Each stator slot of a 200 V servo motor needs insulation between the winding and the steel.

- Slot: 45 mm long, pear-shaped, from 51.5 mm radius to a round bottom at 65.5 mm. The teeth beside it are parallel, 6 mm wide, with 24 slots round the bore. Its inner corners have 0.3 mm radii.
- Winding: 38 turns of 1.25 mm enamelled wire, pulled in after this piece, so slot area is precious.
- A U-shaped closing strip slides in last. Its legs lie inside this piece and reach out to 55.5 mm radius.
- The wire must stay at least 2.5 mm from the steel along any surface, at the slot's ends and at its mouth.
- Winding up to 155 °C, varnished and baked.
- 120,000 a year.

The liner follows the slot's flanks and round bottom as one folded strip, 0.25 mm thick, with 0.03 mm left for varnish. Thin film saves room for copper.

- Material: polyester film between two aramid papers. The film insulates, and the papers bear the heat and soak up varnish.
- Length: 51 mm, so a 3 mm cuff stands out at each end of the slot and gives the surface distance there.
- Mouth: the liner starts at 51.8 mm radius, just beyond the slot's corner radii. The closing strip's legs overlap it by 3.7 mm, so the path from wire to steel is longer than asked.

A steel-rule die cuts the flat blank, which is then folded hot over a form. Both tools are cheap, and the fold keeps its shape while the wire goes in.

CAD program (build123d, mm):

```python
"""Slot liner."""

import math
from build123d import *

STACK = 45
SLOTS = 24
SLOT_PITCH = 360 / SLOTS
SLOT_R0 = 51.5
SLOT_R1 = 65.5
SLOT_CORNER = 0.3
TOOTH_W = 6
LINER_T = 0.25
LINER_CUFF = 3


def polar(r, angle):
    return (r * math.cos(math.radians(angle)), r * math.sin(math.radians(angle)))


def level(z):
    return Plane.XY.offset(z)


SLOT_LEAN = math.radians(SLOT_PITCH / 2)
SLOT_CENTRE = (SLOT_R1 + TOOTH_W / 2) / (1 + math.sin(SLOT_LEAN))  # of its round bottom


def slot_half(r, inset=0):
    """Half the width of the slot on the x axis at r, inset from its flank; the teeth are parallel."""
    return r * math.tan(SLOT_LEAN) - (TOOTH_W / 2 + inset) / math.cos(SLOT_LEAN)


def slot_face(r0, inset=0, corner=0):
    """The pear-shaped slot from r0 outward."""
    x, y = polar(SLOT_R1 - SLOT_CENTRE - inset, 90 + SLOT_PITCH / 2)
    upper, lower = (SLOT_CENTRE + x, y), (SLOT_CENTRE + x, -y)
    with BuildSketch() as slot:
        with BuildLine():
            Polyline(upper, (r0, slot_half(r0, inset)), (r0, -slot_half(r0, inset)), lower)
            ThreePointArc(lower, (SLOT_R1 - inset, 0), upper)
        make_face()
        if corner:
            fillet(slot.vertices().group_by(Axis.X)[0], corner)
    return slot.face()


LINER_GAP = 0.03  # varnish
LINER_R0 = SLOT_R0 + SLOT_CORNER

with BuildPart() as liner:
    with BuildSketch(level(-LINER_CUFF)):
        add(slot_face(LINER_R0, LINER_GAP))
        add(slot_face(SLOT_R0, LINER_GAP + LINER_T), mode=Mode.SUBTRACT)
    extrude(amount=STACK + 2 * LINER_CUFF)

result = liner.part
```
